- This conductor takes one thyristor's current from a copper bridge to the plus terminal. It lies on the ceramic that isolates a power module from its base.
- Datum: middle of the ceramic's upper face, x across, y along.
- Ceramic: alumina, 16 × 62 × 0.38 mm. Copper 0.3 mm thick covers its underside to 0.5 mm from the edges.
- Soldered on top: the bridge's foot at x 0.8 to 5.0, y 1.5 to 5.2 mm, and the terminal's sole at x 0.7 to 4.9, y −7 to 1 mm.
- Room: other live copper begins at x = −0.5 and at y = ±8.5 mm; the ceramic ends at x = 8 mm.
- Current: 167 A rms, and a 10 ms surge of 25,300 A²s.
- Voltage: 1,800 V to the copper beside it, 2,500 V AC to the base, all under silicone gel.
- Frequent heating and cooling; 200,000 a year.

A plain 6.5 × 15 mm rectangle holds both solder joints and stays 1 mm from the neighbouring copper and from the ceramic's edge. Across that gap 1,800 V makes 1.8 kV/mm, which the gel has to hold.

The foil is 0.3 mm thick, the same as the copper underneath, so the two faces pull alike on the ceramic as it cools. Foot and sole face each other over 4.1 mm, so the current has a section of about 4.1 × 0.3 = 1.23 mm². If no heat left it, the surge would warm that by 25,300 / 1.23² × 0.0066 = about 110 K. But the bare foil is so short that its heat reaches the thick foot and sole well within the 10 ms, so it stays far cooler. In steady running the current crosses only 0.5 mm of bare foil between foot and sole, and the ceramic cools it.

I bond it straight to the alumina near 1,070 °C, through its own surface oxide, so it stays unplated. Oxygen-free copper has no oxide inside that could melt at that heat.

At 200,000 a year a blanking die pays, and it gives the corners their 0.5 mm radius, which eases the electric field there.

CAD program (FreeCAD, mm):

```python
"""Plus land. The origin is the middle of its underside, which lies on the ceramic at x = 3.75, y = 0."""

import FreeCAD as App
import Part
from FreeCAD import Vector

CERAMIC_W = 16
FOIL_T = 0.3
GAP = 1
LAND_R = 0.5
CHIP_Y = 14.5
CHIP_W = 12
LAND_X = CERAMIC_W / 2 - GAP
SEAT_IN = CHIP_Y - CHIP_W / 2
LANE_W = LAND_X - GAP / 2
LAND_L = 2 * (SEAT_IN - GAP)

blank = Part.makeBox(LANE_W, LAND_L, FOIL_T, Vector(-LANE_W / 2, -LAND_L / 2, 0))
corners = [e for e in blank.Edges if e.BoundBox.ZLength > FOIL_T / 2]
blank = blank.makeFillet(LAND_R, corners)

result = blank
Part.show(result)
```
